In a rotary vane vacuum pump, this plate closes the rear of the first stage and holds a shaft bearing. It is clamped between a flat support and an iron stator. Positions are x/y in mm from the shaft axis, seen from the front.

- M8 tie rods: ±52/67, ±43/−52. Ø6 dowels pass through at −60/22 and 0/−68.
- Front: stator bore Ø100, centre 0/−8. The rotor's end runs on this face.
- Bearing bush: Ø26 × 13.8, for a Ø20 shaft, 475 N. It must not touch the rotor.
- Ducts from front to rear: gas Ø25 at 40/46; air Ø6 at −44/44. At the rear, O-rings in the support's face seal both.
- Oil at the front: pressure gallery Ø6 at 60/0; valve wells' supply Ø6 at −18/61.
- Oil at the support: valve feed 40/17; spill 40/3.5 and 40/−21, to wells and tank. The Ø35 shaft seal drains to the tank.
- An M6 nozzle, 6.5 long, vents the gallery sideways.
- 0.4 Pa; oil 2.6 bar, 80 °C.
- 3,000 a year.

The plate is a bearing housing, a sealing face and an oil manifold at once. I cast it in grey iron, like the stator, so that both grow alike up to 80 °C. Sand casting suits 3,000 a year, and the faces are then machined flat.

The thickness follows from the bush. A bore 14 mm deep from the front takes its 13.8 mm, and a 2 mm shoulder behind stops it, which makes 16 mm. The bush then lies 0.2 mm below the face on which the rotor runs.

Three grooves, 5 mm wide and 3 mm deep, are milled in the rear face: valve feed, spill and seal drain. The support's flat face closes them, so they need no cross drilling.

One 5 mm hole from the right edge crosses the gallery and reaches the bush. Its threaded mouth takes the nozzle.

At the front, a groove 1.55 mm deep runs round bore and gas duct. It squeezes a 2 mm O-ring by 22.5%.

CAD program (CadQuery, mm):

```python
"""Inner plate."""

import math
import cadquery as cq

CLEAR, SPOT_FACE = {5: 5.5, 6: 6.6, 8: 9}, {5: 11, 6: 11, 8: 14}
THREAD = {"oilway": 13}  # tapped depths
INLET = (40, -47)
FEED_Y, SPILL_Y, VENT_Y, OILWAY = 17, 3.5, -21, 5
BALLAST_DUCT = (-44, 44)
DUCT_D = 6
PLATE_T = 16
ROTOR_D = 84
JOURNAL = 20
BORE = 100
OFFSET = (BORE - ROTOR_D) / 2
BLOCK_R = 58
BLOCK_SIDE = 60
BLOCK_TOP = 66
EAR_R = 9
TIE_RODS = [(-52, 67), (52, 67), (-43, -52), (43, -52)]
DOWELS = [(-60, 22), (0, -68)]
DOWEL_D = 6
GALLERY = (60, 0)
GALLERY_MOUTH = 71
PLUG_SEAT = 70
BUSH_D = 26
BUSH_SEAT = 14
SHAFT_HOLE = JOURNAL + 0.5
SUCTION = (INLET[0], 46)
SUCTION_D = 25
WELL_X = -18
WELL_FEED = (WELL_X, 61)  # spilt oil keeps the first stage's valves covered
BACK_GROOVES = [[GALLERY, (INLET[0], FEED_Y)], [WELL_FEED, (INLET[0], SPILL_Y), (INLET[0], VENT_Y), (60, VENT_Y)], [(-16, -8), (-58, -29)]]  # valve feed, spill to wells and sump, seal drain
GROOVE_DEPTH = 3
JOINT_GROOVE = (2.5, 1.55)
JOINT_LAND = 3.5


def track(points, width):
    """What a cutter of that width clears along the points."""
    cleared = cq.Workplane("XY")
    for (x0, y0), (x1, y1) in zip(points, points[1:]):
        length = math.hypot(x1 - x0, y1 - y0)
        angle = math.degrees(math.atan2(y1 - y0, x1 - x0))
        slot = (
            cq.Workplane("XY", origin=((x0 + x1) / 2, (y0 + y1) / 2, 0))
            .slot2D(length + width, width, angle)
            .extrude(GROOVE_DEPTH)
        )
        cleared = cleared.union(slot) if cleared.objects else slot
    return cleared


def joint_loop(grow=0):
    """What the joint's O-ring encloses: the bore with the suction duct."""
    bore, duct = (0, -OFFSET), SUCTION
    r, s = (BORE + grow) / 2 + JOINT_LAND, (SUCTION_D + grow) / 2 + JOINT_LAND
    dx, dy = duct[0] - bore[0], duct[1] - bore[1]
    heading = math.atan2(dy, dx)
    lean = math.acos((r - s) / math.hypot(dx, dy))

    def rim(centre, radius, angle):
        return centre[0] + radius * math.cos(angle), centre[1] + radius * math.sin(angle)

    return (
        cq.Workplane("XY", origin=(0, 0, PLATE_T))
        .moveTo(*rim(bore, r, heading + lean))
        .threePointArc(rim(bore, r, heading + math.pi), rim(bore, r, heading - lean))
        .lineTo(*rim(duct, s, heading - lean))
        .threePointArc(rim(duct, s, heading), rim(duct, s, heading + lean))
        .close()
        .extrude(-JOINT_GROOVE[1])
    )


# The casting parts at half its length
section = (
    cq.Sketch()
    .push([(0, -OFFSET)])
    .circle(BLOCK_R)
    .reset()
    .push([(0, (BLOCK_TOP - OFFSET) / 2)])
    .rect(2 * BLOCK_R, BLOCK_TOP + OFFSET)
    .reset()
    .push([(BLOCK_SIDE / 2, BLOCK_TOP / 2)])
    .rect(BLOCK_SIDE, BLOCK_TOP)
    .reset()
    .push([*TIE_RODS, *DOWELS, (GALLERY_MOUTH - EAR_R, 0)])
    .circle(EAR_R)
    .reset()
    .clean()
    # all corners, but not where the left side runs smoothly into the round
    .vertices(-cq.selectors.NearestToPointSelector((-BLOCK_R, -OFFSET, 0)))
    .fillet(3)
    .reset()
)
plate = (
    cq.Workplane("XY", origin=(0, 0, PLATE_T / 2))
    .placeSketch(section)
    .extrude(PLATE_T / 2, taper=1.1)
    .mirror("XY", (0, 0, PLATE_T / 2), union=True)
)

# The bush is pressed against a shoulder
plate = (
    plate.copyWorkplane(cq.Workplane("XY", origin=(0, 0, PLATE_T)))
    .pushPoints(TIE_RODS)
    .circle(CLEAR[8] / 2)
    .cutBlind(-PLATE_T)
    .pushPoints([(0, 0)])
    .circle(SHAFT_HOLE / 2)
    .cutBlind(-PLATE_T)
    .pushPoints([(0, 0)])
    .circle(BUSH_D / 2)
    .cutBlind(-BUSH_SEAT)
    .pushPoints(DOWELS)
    .circle(DOWEL_D / 2)
    .cutBlind(-PLATE_T)
)

# A hole from the plate's edge to the groove round its bush; its mouth takes the nozzle
mouth = cq.Workplane(cq.Plane(origin=(PLUG_SEAT, 0, PLATE_T / 2), xDir=(0, 0, -1), normal=(1, 0, 0)))
plate = (
    plate.cut(mouth.circle(SPOT_FACE[6] / 2).extrude(10))
    .cut(mouth.circle(OILWAY / 2).extrude(-PLUG_SEAT))
    .cut(mouth.circle(6 / 2).extrude(-THREAD["oilway"]))
)

plate = (
    plate.copyWorkplane(cq.Workplane("XY", origin=(0, 0, PLATE_T)))
    .pushPoints([GALLERY, BALLAST_DUCT, WELL_FEED])
    .circle(DUCT_D / 2)
    .cutBlind(-PLATE_T)
    .pushPoints([SUCTION])
    .circle(SUCTION_D / 2)
    .cutBlind(-PLATE_T)
)
plate = plate.cut(joint_loop(JOINT_GROOVE[0]).cut(joint_loop(-JOINT_GROOVE[0])))
for points in BACK_GROOVES:
    plate = plate.cut(track(points, OILWAY))

result = plate
```
